An equipment deck in a drone stands above two frame tubes, and at its corners these tubes slope. This part supports the deck there. The datum is the deck's level underside. The tube's axis passes 91.8 mm straight below the fixing point and slopes at 40 degrees to the level. The tube is 6061 aluminium, 40 mm outside, and must not be pierced. The deck is 3 mm thick and has a 6.6 mm hole for an M6 x 12 screw from above, as it comes off for service. Allow 100 N in any direction in a hard landing. We need 20 a year.

This is a short standoff with one odd end, so I make it from 20 mm round 6061 bar, which welds to the tube. It is sawn to 91.8 mm and notched to a 40 mm cylinder at 40 degrees. The post then stands upright on the slope and is welded all round, without a hole in the tube.

On its centre line 65.7 mm stands free above the tube. A side load of 100 N gives 6570 N mm at the root, or 8 MPa on the bar's 785 mm³. Strength would allow a thinner bar, but 20 mm leaves 7 mm of metal round the thread and a broad seat for the deck.

The top is tapped M6, 14 mm deep. The screw enters by 9 mm after the deck, so it never bottoms.

The model, in OpenSCAD:

```openscad
// Deck post, upright along z. The origin is on the tube's axis, 91.8 mm below the deck's underside; the tube falls toward +x.

$fn = 96;
eps = 0.01;

PITCH = [[3, 0.5], [4, 0.7], [5, 0.8], [6, 1], [8, 1.25], [10, 1.5], [12, 1.75]];

MAIN_TUBE = [40, 2.5];
LOW_Z = 712;
CRANK_X = 455;
CRANK_ANGLE = 40;
DECK_Z = 860;
DECK_POST_X = 388;
DECK_POST_D = 20;
DECK_POST_THREAD = 14;
DECK_POST_Z = LOW_Z + (CRANK_X - DECK_POST_X) * tan(CRANK_ANGLE);
DECK_POST_L = DECK_Z - DECK_POST_Z;

// A hole down from the origin.
module sink(d, depth) {
    translate([0, 0, -depth])
        cylinder(d = d, h = depth + eps);
}

// A blind thread, drilled three pitches deeper.
module tapped(d, depth) {
    pitch = lookup(d, PITCH);
    sink(d, depth);
    sink(d - pitch, depth + 3 * pitch);
}

module post() {
    difference() {
        cylinder(d = DECK_POST_D, h = DECK_POST_L);
        rotate([0, 90 + CRANK_ANGLE, 0])
            cylinder(d = MAIN_TUBE[0], h = 5 * DECK_POST_D, center = true);
        translate([0, 0, DECK_POST_L])
            tapped(6, DECK_POST_THREAD);
    }
}

post();
```
